This lower deck of a small indoor quadcopter ties four arms together, carries the payload mount and distributes 48 A at 11.1 V; ten are needed a year. From its centre, with x forward and y left, the arms lie at ±45° and ±135°, with feet 36 mm wide from 58 to 72 mm out, each held by two M2.5x6 screws 65 mm out and 12 mm either side, while the mount takes M3 screws 55 mm out on the same lines. An XT60 socket (pins 7.2 mm apart) sits at (79.2, 39.6), turned 45°, with thumb room; XT30 sockets (pins 5 mm apart along y) at (±11, ±50); 2.54 mm headers along x, four pins at (4.2, −36) and three at (−65, −26.5); radio gear lies up to 90 mm fore and 78 mm aft, and each arm pulls 27 N in the plane.

The plate has to be both structure and power wiring, so I make it a four-layer FR4 circuit board with heavy copper, etched and routed. That saves a separate distribution board.

At 2 mm thick it leaves 4 mm of each M2.5x6 screw for the arm. Two screws share the 27 N, which gives 13.5 / (2.5 × 2) = 2.7 N/mm² at the holes, so strength does not set the thickness.

The outline follows what it carries. Four corners extend 1 mm past the sides of the arms' feet and 2 mm past their ends. Between them the flanks draw in to 60 mm from the centre. Tabs 60 mm wide run out to 90 mm fore and aft for the radio gear, with three slots in each. An ear beside the front tab carries the XT60 clear of the arm, so that a thumb gets at the plug.

CAD program (build123d, mm):

```python
"""Bottom plate. Circuit board with the power module on it, which feeds the four speed controllers."""

from math import cos, radians, sin, sqrt
from build123d import *

ARM_ANGLES = (315, 135, 45, 225)    # from the nose: rotors 1 to 4
ROOT_W = 36
LEG_SCREWS = [(65, -12), (65, 12)]
PLATE_T, PLATE_R, PLATE_WAIST, TAB_X, TAB_ROOT, TAB_W = 2, 74, 60, 90, 70, 60
TAB_SLOT_X, TAB_SLOT_YS, TAB_SLOT = 73, (-14, 0, 14), (22, 6)
FEED_X, FEED_Y = 11, 50                                         # the speed controllers' sockets, two on each flank
INLET_X, INLET_Y, INLET_TURN, EAR = 84, -28, 45, (12, 10)       # battery inlet, along the arm at 45°, on an ear that leaves room for a thumb
XT60_PITCH = 7.2
XT60_HOLE = 4.5
XT30_PITCH = 5
XT30_HOLE = 1.8
SUPPLY_AT, COMPUTER_SUPPLY_AT = (4.2, -36), (-65, -26.5)        # 5 V sockets, with their pins beside the battery
M25_HOLE, M3_HOLE = 2.7, 3.4
PIN_PITCH = 2.54
PIN_HOLE = 1.19
MOUNT_R = 55


def turned(x, y, angle):
    a = radians(angle)
    return x * cos(a) - y * sin(a), x * sin(a) + y * cos(a)


def on_arms(points):
    """Points given along an arm, for all four arms."""
    return [turned(x, y, a) for a in ARM_ANGLES for x, y in points]


def row(count, pitch, x=0, y=0, angle=0):
    return [(x + dx, y + dy) for dx, dy in (turned((i - (count - 1) / 2) * pitch, 0, angle) for i in range(count))]


POSTS = on_arms([(MOUNT_R, 0)])
INLET_AT = turned(INLET_X, INLET_Y, INLET_TURN)
FEEDS = [(FEED_X, -FEED_Y, 270), (-FEED_X, FEED_Y, 90), (FEED_X, FEED_Y, 270), (-FEED_X, -FEED_Y, 90)]     # x, y, turn: rotors 1 to 4


def bottom_plate_outline():
    with BuildSketch() as plate:
        with BuildLine():
            fore, side = turned(PLATE_R, -ROOT_W / 2 - 1, 45), turned(PLATE_R, ROOT_W / 2 + 1, 45)
            ear_x, ear_y = INLET_X + EAR[0], INLET_Y - EAR[1]
            Polyline((TAB_X, -TAB_W / 2), (TAB_X, TAB_X + ear_y * sqrt(2)), turned(ear_x, ear_y, INLET_TURN),
                     turned(ear_x, -ROOT_W / 2 - 1, INLET_TURN), fore, side)
            ThreePointArc(side, (0, PLATE_WAIST), (-side[0], side[1]))
            Polyline((-side[0], side[1]), (-fore[0], fore[1]), (-TAB_ROOT, TAB_W / 2), (-TAB_X, TAB_W / 2), (-TAB_X, -TAB_W / 2),
                     (-TAB_ROOT, -TAB_W / 2), (-fore[0], -fore[1]), (-side[0], -side[1]))
            ThreePointArc((-side[0], -side[1]), (0, -PLATE_WAIST), (side[0], -side[1]))
            Polyline((side[0], -side[1]), (fore[0], -fore[1]), (TAB_ROOT, -TAB_W / 2), (TAB_X, -TAB_W / 2))
        make_face()
        fillet(plate.vertices(), 4)
        with Locations(*[(s * TAB_SLOT_X, y) for s in (1, -1) for y in TAB_SLOT_YS]):
            SlotOverall(*TAB_SLOT, mode=Mode.SUBTRACT)
    return plate.sketch


with BuildPart() as plate:
    extrude(bottom_plate_outline(), amount=PLATE_T, dir=(0, 0, 1))
    for points, d in ((on_arms(LEG_SCREWS), M25_HOLE), (POSTS, M3_HOLE), *[(row(2, XT30_PITCH, *feed), XT30_HOLE) for feed in FEEDS],
                      (row(2, XT60_PITCH, *INLET_AT, INLET_TURN), XT60_HOLE),
                      (row(4, PIN_PITCH, *SUPPLY_AT) + row(3, PIN_PITCH, *COMPUTER_SUPPLY_AT), PIN_HOLE)):
        with Locations(*points):
            Hole(d / 2)

result = plate.part
```
